Design the door leaf for the control box of a field robot. Datum: the leaf's centre, x away from the hinges.

- Opening: 358 × 189 mm, centred. A hollow seal, 9 mm wide, is stuck behind the leaf round the opening and pushes back with 60 N a metre.
- Hinges: pins at x = -197, heights -70 and 74. Their leaves are screwed to pads, 15 × 36 mm, welded on the door's face at x = -184.
- Two steel stiffeners, 320 mm long, are welded behind at heights ±82.
- Cam lock: 19 mm thread with flats at 16; its 27 mm cam must catch at least 5 mm behind the opening's edge.
- Operator's fittings: charge display (22 mm hole, face 46 × 30), lit button (16 mm hole, 18 mm head), key switch (22 mm hole, 30 mm head).
- The box's front gives 436 × 226 mm of room.

Rain and dust outside, gloved hands. 100 a year.

A flat leaf is enough, since the welded stiffeners keep it straight against about 68 N from the seal. I laser-cut it from 2 mm DC01, with every hole in the same cut.

At 390 × 219 mm with 4 mm corners it laps the opening by 16 mm at the ends and 15 mm above and below. The 9 mm seal has room there, and the hinge side ends 2 mm short of the pins.

The lock sits at x = 158 on the middle line, so its cam reaches 185 and catches 6 mm behind the edge at 179. Its hole has two flats, 16.3 mm apart, which stop the barrel from turning with the key.

Display, button and switch stand in one row at x = -42, 32 and 84. That keeps them clear of both stiffeners and leaves 28 mm between button and switch head for a gloved finger. Their holes are 0.3 to 0.4 mm over size.

CAD program (build123d, mm):

```python
"""Control door."""

from build123d import *

CASE_T = 2
DOOR = (390, 219)
LOCK_Y, LOCK_D, LOCK_FLATS = 158, 19, 16
CONTROL_LOCKS = (0,)
DISPLAY_Y, BUTTON_Y, SWITCH_Y = -42, 32, 84
ON_BASE = (Align.CENTER, Align.CENTER, Align.MIN)


def cut_round_holes(d, points, depth):
    """Plain holes from z = 0 upward."""
    with Locations(*[p[:2] for p in points]):
        Cylinder(d / 2, depth, align=ON_BASE, mode=Mode.SUBTRACT)


def outline(points):
    """A sketch of the polygon; a third number rounds that corner."""
    turn = sum(a[0] * b[1] - a[1] * b[0] for a, b in zip(points, [*points[1:], points[0]]))
    with BuildSketch() as sketch:
        Polygon(*[p[:2] for p in (points if turn > 0 else points[::-1])], align=None)
        for p in points:
            if len(p) == 3:
                fillet(sketch.vertices().sort_by_distance((p[0], p[1], 0))[0], p[2])
    return sketch.sketch


def rounded(width, height, radius, centre=(0, 0)):
    return outline([(centre[0] + a * width / 2, centre[1] + b * height / 2, radius) for a, b in ((-1, -1), (1, -1), (1, 1), (-1, 1))])


def door_blank(locks):
    with BuildPart() as door:
        extrude(rounded(*DOOR, 4), CASE_T)
        with BuildSketch():  # cam lock: 19 with two flats
            with Locations(*[(LOCK_Y, y) for y in locks]):
                Circle(LOCK_D / 2 + 0.15)
                Rectangle(2 * LOCK_D, LOCK_FLATS + 0.3, mode=Mode.INTERSECT)
        extrude(amount=CASE_T, mode=Mode.SUBTRACT)
    return door.part


with BuildPart() as door:
    add(door_blank(CONTROL_LOCKS))
    cut_round_holes(22.4, [(DISPLAY_Y, 0), (SWITCH_Y, 0)], CASE_T)  # 22 mm panel holes
    cut_round_holes(16.3, [(BUTTON_Y, 0)], CASE_T)

result = door.part
```
